This part finishes the top of a pool cleaner's dome and carries the switch slider and the charging cap. Lengths run from the dome's crest toward the tail, depths down from the crest.

- Seat: ASA, 3 mm below the dome's surface, which curves at 420 mm radius toward the nose and 190 mm toward the tail.
- Opening in the seat: 29.6 × 82.6 mm, centred at −3. A 6 mm hole at +45 must be hidden.
- Slider: plate 24.4 × 29 mm on a flat at depth 7; its 12 mm stem passes through and must stop at +5.5 and +15.5.
- Cap: plate 24.4 mm wide from −41.7 to −4 on the same flat, with a 12.8 mm sleeve at −26 and a 3 mm stud at −8 that grips 2.1 mm.
- A lamp shines up at −37, 7 mm right of centre, looking toward the nose.
- A socket below reaches depth 9.5.
- Air under the dome must escape here.
- Sun and chlorine; 30,000 a year.

Sun and pool water point to ASA, and the curved seat with a well in it is a moulding. The plate is 2 mm thick and follows the dome, so its face lies 1 mm below the dome's surface. At about 35.5 × 99 mm it laps the opening by about 3 mm along the sides, enough to weld, and runs far enough back to hide the hole at +45.

The well is 25 × 78 mm at its flat. Its floor is 2 mm thick, which suits the cap's stud and ends at depth 9, clear of the socket. A slot 12.4 × 22.1 mm guides the stem, and its round ends are the switch's stops. The cap's sleeve gets a 13.4 mm hole, its stud 3.3 mm and the lamp 4 mm.

For the air, each side of the well is cut through over 16 mm, right up to the plate's underside. The rim's chamfer is 0.8 mm.

The part in build123d (millimetres):

```python
"""Panel. The dome's crest is at y = 12, z = 182.5; y runs toward the tail, z up, and x to the left, looking toward the nose."""

import functools
import math
from build123d import *

THIN = 2.0
DRAFT = 1.0
RIB_DRAFT = 0.6
GAP = 0.3
WHEEL_D = 120
AXLE_Z = WHEEL_D / 2
SEAM = AXLE_Z
CREST_Y = 12
CREST_Z = 182.5
ROOF_FRONT_R = 420
ROOF_REAR_R = 190
FIELD_DEPTH = 3
PANEL_Y, PANEL_HALF, PANEL_RISE = 13.5, (18, 49.5), 2
WELL_Y, WELL_HALF, WELL_Z = 9, (12.5, 39), 175.5
SLIDE = 10
STEM_Y = 17.5
STEM_D = 12
SOCKET_AT, SOCKET_NECK, LAMP_AT = (0, -14), 9, (-7, -25)    # 5.5 x 2.1 charging socket under the cap
AIR_VENT_Y, AIR_VENT_HALF = 12, (1.7, 8)    # the dome's air leaves under the panel's rim, each side of the slider
CAP_STUD_AT = (0, 4)
CAP_STUD_D = 3


def tan(angle):
    return math.tan(math.radians(angle))


def both(*shapes):
    """The shapes, and their mirror images on the other side."""
    return [*shapes, *(shape.mirror(Plane.YZ) for shape in shapes)]


def post(at, d, z0, z1, draft=RIB_DRAFT):
    """A round boss or hole, d across at z0 and narrowing toward z1."""
    plane, height = Plane((at[0], at[1], z0), z_dir=(0, 0, z1 - z0)), abs(z1 - z0)
    return Solid.make_cone(d / 2, d / 2 - height * tan(draft), height, plane) if draft else Solid.make_cylinder(d / 2, height, plane)


def oblong(half, radius, at=(0, 0), grow=0.0):
    with BuildSketch() as sketch:
        with Locations(at[:2]):
            RectangleRounded(2 * (half[0] + grow), 2 * (half[1] + grow), radius + grow)
    return sketch.face()


def drawn(face, z0, z1, draft=DRAFT):
    """A face drawn from z0 to z1, narrowing by the draft."""
    solid = Solid.extrude(Pos(0, 0, z0) * face, (0, 0, z1 - z0))
    sides = [f for f in solid.faces() if f.bounding_box().size.Z > 1e-3]
    return solid.draft(sides, Plane((0, 0, z0), z_dir=(0, 0, z1 - z0)), draft) if draft else solid


def pad(half, radius, z0, z1, draft=DRAFT, at=(0, 0), grow=0.0):
    return drawn(oblong(half, radius, at, grow), z0, z1, draft)


@functools.cache
def under_roof(drop):
    """All that lies under the dome's roof, or so far below it."""
    with BuildPart() as roof:
        with BuildSketch(Plane.YZ):
            with BuildLine():
                front = JernArc((CREST_Y, CREST_Z - drop), (-1, 0), ROOF_FRONT_R - drop, 25)
                rear = JernArc((CREST_Y, CREST_Z - drop), (1, 0), ROOF_REAR_R - drop, -58)
                Polyline(front @ 1, ((front @ 1).X, SEAM), ((rear @ 1).X, SEAM), rear @ 1)
            make_face()
        extrude(amount=100, both=True)
    return roof.part


def air_vents():
    return both((pad(AIR_VENT_HALF, 0.8, WELL_Z - 3, CREST_Z, at=(WELL_HALF[0] + 0.9, AIR_VENT_Y)) & under_roof(FIELD_DEPTH)).solid())


with BuildPart() as panel:
    add(pad(PANEL_HALF, 7, CREST_Z - 14, CREST_Z + 1, 3, (0, PANEL_Y), 0.3))
    add(under_roof(FIELD_DEPTH - PANEL_RISE), mode=Mode.INTERSECT)
    chamfer([e for e in edges() if e.bounding_box().min.Z > CREST_Z - 12 and abs(e.center().Y - CREST_Y) > 1], 0.8)
    add(under_roof(FIELD_DEPTH), mode=Mode.SUBTRACT)
    add((pad(WELL_HALF, 4, CREST_Z, WELL_Z - THIN, DRAFT, (0, WELL_Y), THIN) & under_roof(FIELD_DEPTH - 1)).solid())
    add(pad(WELL_HALF, 4, CREST_Z, WELL_Z, 2, (0, WELL_Y), 0.25), mode=Mode.SUBTRACT)
    add(pad((STEM_D / 2 + 0.2, (STEM_D + SLIDE) / 2 + 0.05), STEM_D / 2, WELL_Z + 1, WELL_Z - 3, RIB_DRAFT, (0, STEM_Y + SLIDE / 2)), mode=Mode.SUBTRACT)
    add([post(SOCKET_AT, SOCKET_NECK + 4.4, WELL_Z + 1, WELL_Z - 3), post(LAMP_AT, 4, WELL_Z + 1, WELL_Z - 3), post(CAP_STUD_AT, CAP_STUD_D + GAP, WELL_Z + 1, WELL_Z - 3), *air_vents()], mode=Mode.SUBTRACT)

result = panel.part
```
